This piece, the right one of a pair 18 mm apart, joins a wearable arm's shoulder joint to its upper arm. Datum: shoulder axis, X down the arm, Y forward, mm.

- Hub at the datum: 10.48 pilot; three M3 threads at radius 9.5, the first on X.
- Brake post at (32, 0): 5.49×2.8 peg, 1.8 kN on the pair.
- Upper-arm spacers, 5.46 pegs: x 46, 57, 68, 79 at y −14.5; x 60, 71, 82, 93 at y 12.5; x 50, 61, 72 at y −25.
- Cord's eye, 325 N, between the plates at (49, 15).
- Round end stops, 8 across, centred at (29, −38) and (18, 25.5).
- Removable 5 mm parking pin: radius 24.5, at 111.5°, 570 N.
- Keep clear: a 10 mm pin at radius 32, sweeping from 150° to 300°.
- A fork plate passes 0.46 outside.
- The pair bends with 58 N m.

Five a year, indoors.

Everything here lies in one plane, so a flat plate does the work: 3.04 mm 6061-T6, laser-cut, with the hub's and pegs' holes reamed, then painted.

Round the hub the plate is a disc of 21.5 mm radius, inside the sweeping pin's inner edge at 27. Beyond it a neck 38 mm deep leads to the wider lap with the upper arm. Half of 58 N m bends the neck with less than 50 MPa. The brake post's 2.8 mm long peg bears on its 5.5 mm hole with about 60 MPa.

The plate's own edges meet the stops: a flank at x = 33 and the straight edge at y = 21.5. A small lug has an open notch, 5.2 mm wide, for the parking pin.

The hub's three screws and those of three tie spacers are countersunk, because the fork plate passes so close. One of these spacers carries the cord's eye.

The model, in CadQuery:

```python
"""Right shoulder link."""

from math import sqrt

import cadquery as cq

ARM_STEPS = (0, 11, 22)
POSE = {"swing": -15, "shoulder": 8.5, "elbow": 96, "wrist": -21.5, "hip": 13, "splay": 0, "knee": 16}

CLEAR = {2: 2.4, 3: 3.4, 4: 4.3, 5: 5.3, 6: 6.6, 8: 8.4}
SINK_D = 6.8
PLATE = 3.04
LINK_R = 21.5
PEG_D = 5.5
SHOULDER_D = 10.5
HUB_BOLT_R = 9.5
HUB_BOLTS = 3
TAB_AT = 32
LINK_ANGLE = {"shoulder": POSE["shoulder"] - 90, "elbow": POSE["elbow"], "wrist": -POSE["wrist"], "hip": POSE["hip"] - 90}
STOW_R, STOW_HOLE, STOW_LUG_R, STOW_LUG_W, STOW_ANGLE = 24.5, 5.2, 26.5, 17, {"shoulder": 30, "elbow": 150}  # 14 N m of spring put 570 N on a pin
SHOULDER_LINK = [(0, LINK_R), (0, -LINK_R), (6, -20, 0), (14, -16.5, 8), (33, -16.5, 3), (33, -41, 1), (37.5, -41, 1.5), (42, -30, 2), (77, -30, 4), (88, -16, 6), (100, 10, 6),
                 (100, 19, 5), (40, LINK_R, 20)]
SHOULDER_LINK_SPACERS = [(49, 15), (39, 13), (34, -11)]  # the first takes the shoulder cord's eye
LAP_SCREWS = [(46, -14.5), (57, -14.5), (60, 12.5), (71, 12.5)]
TOP_IDLER = (50, -25)
LAP_SPACERS = sorted({(x + step, y) for x, y in (*LAP_SCREWS, TOP_IDLER) for step in ARM_STEPS})


def outline(corners):
    """A flat outline through corners (x, y) or (x, y, radius)."""
    flat = cq.Sketch().polygon([corner[:2] for corner in [*corners, corners[0]]])
    for x, y, radius in (corner for corner in corners if len(corner) == 3 and corner[2]):
        flat = flat.reset().vertices(cq.selectors.NearestToPointSelector((x, y, 0))).fillet(radius)
    return flat.reset()


def stow_lug(name):
    """The notched lug that a link's stow pin passes through."""
    corner_x = sqrt(STOW_LUG_R**2 - (STOW_LUG_W / 2) ** 2)
    notch_end = STOW_LUG_R + STOW_HOLE
    return (
        cq.Workplane("XY")
        .moveTo(0, -STOW_LUG_W / 2)
        .lineTo(corner_x, -STOW_LUG_W / 2)
        .threePointArc((STOW_LUG_R, 0), (corner_x, STOW_LUG_W / 2))
        .lineTo(0, STOW_LUG_W / 2)
        .close()
        .extrude(PLATE)
        .edges("|Z")
        .edges(">X")
        .fillet(2)
        .cut(
            cq.Workplane("XY")
            .pushPoints([((STOW_R + notch_end) / 2, 0)])
            .slot2D(notch_end - STOW_R + STOW_HOLE, STOW_HOLE)
            .extrude(PLATE)
        )
        .rotate((0, 0, 0), (0, 0, 1), STOW_ANGLE[name] - LINK_ANGLE[name])
    )


plate = (
    cq.Workplane("XY")
    .circle(LINK_R)
    .extrude(PLATE)
    .union(cq.Workplane("XY").placeSketch(outline(SHOULDER_LINK)).extrude(PLATE))
    .union(stow_lug("shoulder"))
)

# whatever an outer plate sweeps over is countersunk
result = (
    cq.Workplane("XY", origin=(0, 0, PLATE))
    .add(plate.val())
    .pushPoints(SHOULDER_LINK_SPACERS)
    .cskHole(CLEAR[3], SINK_D, 90)
    .polarArray(HUB_BOLT_R, 0, 360, HUB_BOLTS)
    .cskHole(CLEAR[3], SINK_D, 90)
    .pushPoints([(0, 0)])
    .hole(SHOULDER_D)
    # the post that turns the hub's leaves stands toward the middle of the link
    .pushPoints([(TAB_AT, 0), *LAP_SPACERS])
    .hole(PEG_D)
)
```
